Four bolts hold a servo motor together by clamping 444 steel sheets between two aluminium brackets. Measured from the mounting face, each head bears at 26 mm, at the bottom of a 10.5 mm counterbore open to the front. The way back is a 6.6 mm hole in the bracket, then 6.4 mm in the sheets. An M6 thread in aluminium starts at 264 mm and is 15 mm deep. Each bolt must keep about 10 kN, so that friction holds the 83 N m reaction torque although paint, sealant and sheets settle. The yearly need is 48,000.

A long joint that settles wants a bolt that stretches. An M6 × 250 reaches 276 mm, which gives 12 mm of thread in the aluminium, twice the diameter, and leaves 3 mm of thread spare.

The shank is 5.35 mm, the size on which the thread is rolled, so no metal is cut. At 10 kN it stretches about 10,000 × 238 / (22.5 × 205,000) = 0.5 mm. If the joint settles by 0.05 mm, a tenth of the clamp force is lost. The stress in the thread is 10,000 / 20.1 = 500 MPa, to which the allowance for settling and the twist of tightening add, so 23MnB4 is hardened to class 10.9 after heading and rolling.

The 10 mm socket head fits the counterbore and is turned with a 5 mm key from the front. The thread is 22 mm long. Blackening protects the bolt.

At a sharp corner between shank and head, a hardened bolt under 10 kN can crack. The corner therefore has a radius of 0.3 mm, which reaches 5.95 mm across and so clears the 6.6 mm hole.

The part in FreeCAD (millimetres):

```python
"""Tie bolt.

z = 0 is the head's bearing face, 26 mm behind the motor's mounting face. The head points to +z, the motor's front, and the shank to -z, its rear.
"""

import math

import FreeCAD as App
import Part
from FreeCAD import Vector

tie_length = 250
tie_d = 6
tie_shank = 5.35
tie_thread = 22
tie_neck_r = 0.3  # between shank and head, against cracks; it clears the bracket's 6.6 hole

head, key, socket_depth = 10, 5, 0.55  # ISO 4762: head and key, and the socket's depth in diameters

run_out = tie_thread - tie_length


def outline(corners):
    """The edges through corners (r, z) of a half section."""
    return Part.makePolygon([Vector(r, 0, z) for r, z in corners]).Edges


# Half section, with the neck's fillet drawn in
neck_x = tie_shank / 2 + tie_neck_r
neck_mid = tie_neck_r * math.sqrt(0.5)
shank = outline([
    (0, -tie_length),
    (0.4 * tie_d, -tie_length),
    (tie_d / 2, 0.1 * tie_d - tie_length),
    (tie_d / 2, run_out),
    (tie_shank / 2, run_out),
    (tie_shank / 2, -tie_neck_r),
])
neck = Part.Arc(
    Vector(tie_shank / 2, 0, -tie_neck_r),
    Vector(neck_x - neck_mid, 0, neck_mid - tie_neck_r),
    Vector(neck_x, 0, 0),
).toShape()
cap_head = outline([
    (neck_x, 0),
    (head / 2, 0),
    (head / 2, 0.9 * tie_d),
    (0.45 * head, tie_d),
    (0, tie_d),
    (0, -tie_length),
])
profile = Part.Face(Part.Wire(shank + [neck] + cap_head))
bolt = profile.revolve(Vector(0, 0, 0), Vector(0, 0, 1), 360)

# Hexagon socket, with a corner on +x
key_r = key / 2 / math.cos(math.radians(30))
corners = [
    Vector(key_r * math.cos(math.radians(60 * i)), key_r * math.sin(math.radians(60 * i)), tie_d)
    for i in range(6)
]
hexagon = Part.Face(Part.makePolygon(corners + corners[:1]))
socket = hexagon.extrude(Vector(0, 0, -socket_depth * tie_d))

result = bolt.cut(socket)
Part.show(result)
```
